Both ends of a Bowden conduit need a fitting that seats them and lets the rope out. Use one design for the leg end and the drive end.

The conduit is coiled steel, 6 mm outside. The rope is 3 mm. Each mount has an 8 mm hole with a 0.3 mm chamfer, and a flat face that takes the thrust. On the leg the hole is 20 mm deep. An M4 screw presses on the fitting from the side, 6 mm below that face at the leg and 10 mm at the drive.

Thrust reaches 1,170 N at the drive end in normal work. At the drive's current limit it can reach 1,790 N at the leg, while the wearer pulls rope out. A weak link at the leg end of the rope parts at 2,000 N, and the fitting must hold until then. If the drive pulls it apart, friction in the conduit raises the thrust at the drive end to about 2,670 N. At the leg the rope leaves at a changing angle, up to 8 degrees in work and 13 in a crouch, under load at every step. It must not run over an edge. The fitting may stand up to 45 mm out of its mount. We use 80 a year.

Everything here is round, so it is turned from 7075-T6. The shank is 7.96 mm across and 22 mm long, and comes out 2 mm below the leg's mount, so the rope clears the hole's edge. A 10 mm body forms the shoulder. Outside the chamfer it bears on about 20 mm², which gives 57 MPa at 1,170 N. When the weak link parts, it is 98 MPa at the leg, at 2,000 N, and up to 130 MPa at the drive, at 2,670 N. The alloy yields at about 500 MPa.

The conduit is potted in a 6.2 mm socket, 24 mm deep, and rests on its floor; a 3.5 mm bore continues for the rope. At the exit the bore opens in one arc of 40 mm radius through 15 degrees. That is more than the rope ever leans, so it always leaves on a curve. The mouth ends at 6.2 mm and still leaves a rim.

Two 14 mm collars on the body give the lathe its grip while the shank and mouth are cut.

CAD program (FreeCAD, mm):

```python
"""Ferrule. The conduit's end is potted in its socket; the rope leaves by a bell mouth, and runs over no edge."""

import math
import FreeCAD as App
import Part
from FreeCAD import Vector

LEAD_IN = 0.3
SHANK_D, SHANK_LENGTH, FERRULE_D, FERRULE_LENGTH = 8, 22, 10, 36
FERRULE_COLLARS, FERRULE_COLLAR_D, FERRULE_COLLAR_W = (7, 33), 14, 3
SOCKET_D, SOCKET_DEPTH, ROPE_BORE = 6.2, 24, 3.5
MOUTH_R, MOUTH_ANGLE = 40, 15  # the bore opens in one arc, further than the rope ever leans
MOUTH_D, MOUTH_DEPTH = ROPE_BORE + 2 * MOUTH_R * (1 - math.cos(math.radians(MOUTH_ANGLE))), MOUTH_R * math.sin(math.radians(MOUTH_ANGLE))


def ferrule_outside():
    shank, body, collar = SHANK_D / 2 - 0.02, FERRULE_D / 2, FERRULE_COLLAR_D / 2
    points = [(shank - LEAD_IN, -SHANK_LENGTH), (shank, LEAD_IN - SHANK_LENGTH), (shank, 0), (body, 0)]
    for z in FERRULE_COLLARS:
        points += [(body, z), (collar, z), (collar, z + FERRULE_COLLAR_W), (body, z + FERRULE_COLLAR_W)]
    return points[:-1]


floor, lip, throat = FERRULE_LENGTH - SOCKET_DEPTH, (MOUTH_D / 2, -SHANK_LENGTH), (ROPE_BORE / 2, MOUTH_DEPTH - SHANK_LENGTH)
bore = [(SOCKET_D / 2 + LEAD_IN, FERRULE_LENGTH), (SOCKET_D / 2, FERRULE_LENGTH - LEAD_IN), (SOCKET_D / 2, floor), (ROPE_BORE / 2, floor)]

points = [Vector(x, 0, z) for x, z in [lip, *ferrule_outside(), *bore, throat]]
half = math.radians(MOUTH_ANGLE / 2)
middle = Vector(throat[0] + MOUTH_R * (1 - math.cos(half)), 0, throat[1] - MOUTH_R * math.sin(half))
mouth = Part.Arc(points[-1], middle, points[0]).toShape()
profile = Part.Face(Part.Wire(Part.makePolygon(points).Edges + [mouth]))
ferrule = profile.revolve(Vector(0, 0, 0), Vector(0, 0, 1), 360)

result = ferrule
Part.show(result)
```
